One side of a quadcopter's tilting camera box turns on this pivot, and the camera's lead must pass through its middle inside a soft liner of 3.5 mm outside diameter.

Take the outer face of the ball bearing as zero and measure inward. The bearing is 6 x 10 x 3 mm, and its inner ring is 7.3 mm across at the face. It sits in a fixed fork, whose shoulder behind the bearing has an 8.6 mm hole. The plastic box begins at 4.9 mm and ends at 11 mm, with a plain 5.47 mm hole.

The bearing goes on the pivot at the bench, and both then enter from outside in one push. After that the pivot must turn with the box and never creep out. The camera unit weighs 26 g and swings through 120 degrees, with loads of 1 to 2 N in flight. We need 20,000 a year.

Everything inward of the bearing must first pass through its 6 mm bore, and yet hold in a 5.47 mm hole. A knurl on 5.5 mm, with crests at 5.7 mm, does both: it clears the bearing and is 0.23 mm larger than the hole, so it bites into the plastic. It is 6.2 mm long and so uses the box's whole depth.

The bearing's seat is 6.006 mm, a light press fit. A flange of 7.2 x 1 mm stops the inner ring and stays just inside its edge, so it can't rub on the outer ring or the shield.

The bore is 3.4 mm, which grips the 3.5 mm liner and leaves about 1 mm of wall under the knurl. Over all the sleeve is 12 mm long.

Free-cutting brass C360 turns cleanly from bar, takes a knurl and doesn't rust. All diameters come from one chucking, so seat and knurl run true.

CAD program (CadQuery, mm):

```python
"""Pivot sleeve."""

import cadquery as cq

EDGE = 0.3
LEFT_CHEEK = (-30.5, -22)
BEARING_MR106 = (6, 10, 3)
PIVOT_SHOULDER = 1.5
PIVOT_BORE = 3.4
PIVOT_FLANGE = (7.2, 1)
PIVOT_TIGHT = 0.006
KNURL_D = 5.5
KNURL_L = 6.2
KNURL_RAMP = 0.6
BOX_W = 35
BOX_WALL = 2
PIVOT_X = LEFT_CHEEK[1] - PIVOT_SHOULDER - BEARING_MR106[2]
PIVOT_L = BOX_WALL - BOX_W / 2 - PIVOT_X


r, knurl, length = (BEARING_MR106[0] + PIVOT_TIGHT) / 2, KNURL_D / 2, PIVOT_L
sleeve = (
    cq.Workplane("XZ")
    .polyline([
        (PIVOT_BORE / 2, -PIVOT_FLANGE[1]),
        (PIVOT_FLANGE[0] / 2, -PIVOT_FLANGE[1]),
        (PIVOT_FLANGE[0] / 2, 0),
        (r, 0),
        (r, length - KNURL_L - KNURL_RAMP),
        (knurl, length - KNURL_L),
        (knurl, length - EDGE),
        (knurl - EDGE, length),
        (PIVOT_BORE / 2, length),
    ])
    .close()
    .revolve(360, (0, 0, 0), (0, 1, 0))
)

result = sleeve
```
